A wire has to be joined to the threaded brass barrel of a battery tester's contact probe. This terminal makes the joint.

Datum: the barrel's vertical axis and the lower face of the upper of two nuts, between which the terminal is clamped.

- Barrel thread: M10 x 0.75.
- Nuts: 12 across flats, 2 thick, brass. Both are tightened with a spanner.
- Wire: AWG20, soldered by hand, leaving to the rear; the joint should be within reach from the side, below the lower nut.
- Current: 3 A, continuous.
- Room: 15 mm sideways from the axis, 15 mm down.
- The probe is taken apart for service, so the terminal must come off without unsoldering.

24,000 are needed a year.

A flat ring with a bent leg does this, and at 24,000 a year a strip tool is the cheapest way to make it. C260 brass bends well, and 5 µm of tin lets the wire solder easily. The sheet is 0.5 mm.

The ring has a 10.2 mm hole over the thread and is 15 mm outside, so it covers the nuts' whole faces. Clamped between two brass nuts, the joint has no plastic in it that could creep and loosen.

A 4 mm tongue runs out and turns down 10 mm from the axis. Its inner face is about 2.5 mm clear of the nut's corners. The leg is 8 long, and its 1.8 mm eye lies 6 below the datum, 3.5 under the lower nut, where an iron can reach it. The tongue has 4 x 0.5 = 2 mm² of section, or 1.5 A/mm² at 3 A. Fillets of 0.8 ease the corners where it leaves the ring.

The part in build123d (millimetres):

```python
"""Probe tag."""

from build123d import *

DOWN = (0, 0, -1)
LEFT = (-1, 0, 0)
RIGHT = (1, 0, 0)
ON = (Align.CENTER, Align.CENTER, Align.MIN)
SHEET = 1.2  # default thickness in fold and pierce; the tag's is TAG_T
BEND = 1  # default inside radius in fold; the tag's is TAG_T
PROBE_THREAD = 10
TAG_D, TAG_HOLE, TAG_T = 15, PROBE_THREAD + 0.2, 0.5
TAG_W, TAG_REACH, TAG_LEG, TAG_EYE = 4, 10, 8, 1.8


def rect(x0, x1, y0, y1):
    """A rectangle by its edges, in the open sketch."""
    return Polygon((x0, y0), (x1, y0), (x1, y1), (x0, y1), align=None)


def fold(corner, out, way, leg, length, t=SHEET, r=BEND):
    """A square bend and its flange. corner: the middle of the outside corner; out: along the sheet toward it; way: along the flange."""
    with BuildSketch(Plane(corner, out, Vector(out).cross(Vector(way)))) as section:
        with Locations((-r - t, r + t)):
            Circle(r + t)
            Circle(r, mode=Mode.SUBTRACT)
        Rectangle(r + t, r + t, align=(Align.MAX, Align.MIN), mode=Mode.INTERSECT)
        if leg > r + t:
            rect(-t, 0, r + t, leg)
    extrude(section.sketch, amount=length / 2, both=True)


def pierce(points, way, d, t=SHEET):
    """Round holes from points on one face of a sheet, through it along way."""
    with Locations(*[Plane(point, z_dir=way).location for point in points]):
        Cylinder(d / 2, t, align=ON, mode=Mode.SUBTRACT)


with BuildPart() as tag:
    with BuildSketch() as ring:
        Circle(TAG_D / 2)
        rect(0, TAG_REACH - 2 * TAG_T, -TAG_W / 2, TAG_W / 2)
        fillet(ring.vertices().filter_by_position(Axis.X, 0, TAG_D / 2), 0.8)
        Circle(TAG_HOLE / 2, mode=Mode.SUBTRACT)
    extrude(amount=-TAG_T)
    fold((TAG_REACH, 0, 0), RIGHT, DOWN, TAG_LEG, TAG_W, TAG_T, TAG_T)
    fillet(tag.edges().filter_by(Axis.X).group_by(Axis.Z)[0], 1.5)
    pierce([(TAG_REACH, 0, TAG_W / 2 - TAG_LEG)], LEFT, TAG_EYE, TAG_T)

result = tag.part
```
